This panel closes the connector box at the foot of a robot arm and carries its plugs. 800 a year, IP54.

Positions are from the box's centre line (positive to the left, seen from outside) and up from the underside of the foot, in mm.

- The box frame has an opening 141 wide, from 37 to 181 high, and M4 nuts at ±76.5 / 31, 109, 187 and at 0 / 31, 187. A foam gasket lies between.
- The box sides stand 168 apart. The panel must stay between heights 20 and 198.
- Motor socket at −44 / 84: its body of 34 × 64 passes through, and four M4 screws sit at ±16 / ±41.5 round it. They are driven from outside.
- Data socket M20 at 12 / 90, air fittings M14 at 48 / 96 and 46 / 64, earth post M6 at 62 / 44.
- Inside: an earth screw M4 at −12 / 50, and a circuit board on M3 standoffs at ±65 / 130 and 176.
- The panel is wired while held off the box.

Everything here sits on one plane, so the panel is a flat sheet with no bends. I laser-cut it from 1.9 mm DC01 steel and powder-coat it. Steel takes self-clinching nuts and carries the earth connection. Powder would insulate the earth screw and keep the nuts from seating. So the holes for nuts and standoffs are plugged for the coating. The inner face stays bare in a 9 mm circle round each nut hole, and the outer face in a 6 mm circle round each standoff hole, where the standoff's head bites into the steel. Nuts and standoffs are pressed in afterwards, and the earth lug lies on the bare face of its nut.

The outline is 167.1 × 170.4 mm. That leaves 0.5 mm to each side of the box and a band about 13 mm wide round the opening for the gasket. The eight 4.5 mm screw holes lie in that band.

The motor socket gets a 35 × 65 mm window, 0.5 mm clear all round. Its four screws and the earth screw go into clinch nuts in 5.4 mm holes. The board's standoffs are pressed into 4.2 mm holes. So these screws need no loose nuts behind the panel while it hangs on its wires.

One standoff sits 4 mm higher than the brief has it, at −65 / 134. At −65 / 130 its hole would be 6.7 mm from the socket's nut at −60 / 125.5, with 1.9 mm of steel between the two holes. An M4 clinch nut needs about 7 mm from its centre to the nearest edge, and would have 4.6 mm there; with the hole at 134 it has 7.8 mm. I ask the board's designer to move the board's hole at this corner up by the same 4 mm.

The threaded fittings have holes 0.4 to 0.6 mm over their threads. All openings are cut in the same pass, so the sockets keep their distances.

The model, in FreeCAD:

```python
"""Connector panel."""

import FreeCAD as App
import Part
from FreeCAD import Vector

CLEAR = {3: 3.4, 4: 4.5, 5: 5.5, 6: 6.6, 8: 9, 10: 11, 16: 17.5}


def corners(x, y):
    return [(x, y), (-x, y), (-x, -y), (x, -y)]


def oblong(x0, x1, y0, y1, r, t):
    """A plate of thickness t on z = 0, with corners of radius r."""
    box = Part.makeBox(x1 - x0, y1 - y0, t, Vector(x0, y0, 0))
    upright = [e for e in box.Edges if e.BoundBox.ZLength > t / 2]
    return box.makeFillet(r, upright)


FOOT_T = 20
HOOD_HALF = 85
HOOD_TOP = 198
HOOD_T = 1.9
FRAME_HALF = HOOD_HALF - HOOD_T / 2
CLINCH_HOLE = 5.4
PANEL_SCREWS = [(y, z) for y in (-76.5, 0, 76.5) for z in (31, 109, 187) if y or z != 109]
X30_AT, X31_AT, AIR_AT, INSULATOR_AT, PANEL_EARTH_AT = (-44, 84), (12, 90), [(48, 96), (46, 64)], (62, 44), (-12, 50)
X30_SCREWS = corners(16, 41.5)
BOARD_Z = 147
BOARD_HOLES = [(65, 29), (-65, 29), (-65, -13), (65, -17)]  # the third is 4 higher than the fourth, to clear a clinch nut of the motor socket

# (x, y, diameter)
holes = [
    *((*p, CLEAR[4]) for p in PANEL_SCREWS), (*X31_AT, 20.4), (*INSULATOR_AT, 6.6), *((*p, 14.4) for p in AIR_AT), (*PANEL_EARTH_AT, CLINCH_HOLE),
    *((X30_AT[0] + y, X30_AT[1] + z, CLINCH_HOLE) for y, z in X30_SCREWS), *((y, BOARD_Z + z, 4.2) for y, z in BOARD_HOLES),
]

panel = oblong(0.5 - FRAME_HALF, FRAME_HALF - 0.5, FOOT_T + 2 * HOOD_T, HOOD_TOP - 2 * HOOD_T, 2, HOOD_T)
window = oblong(X30_AT[0] - 17.5, X30_AT[0] + 17.5, X30_AT[1] - 32.5, X30_AT[1] + 32.5, 2, HOOD_T)
drills = [Part.makeCylinder(d / 2, HOOD_T + 2, Vector(x, y, -1)) for x, y, d in holes]

result = panel.cut([window, *drills])
Part.show(result)
```
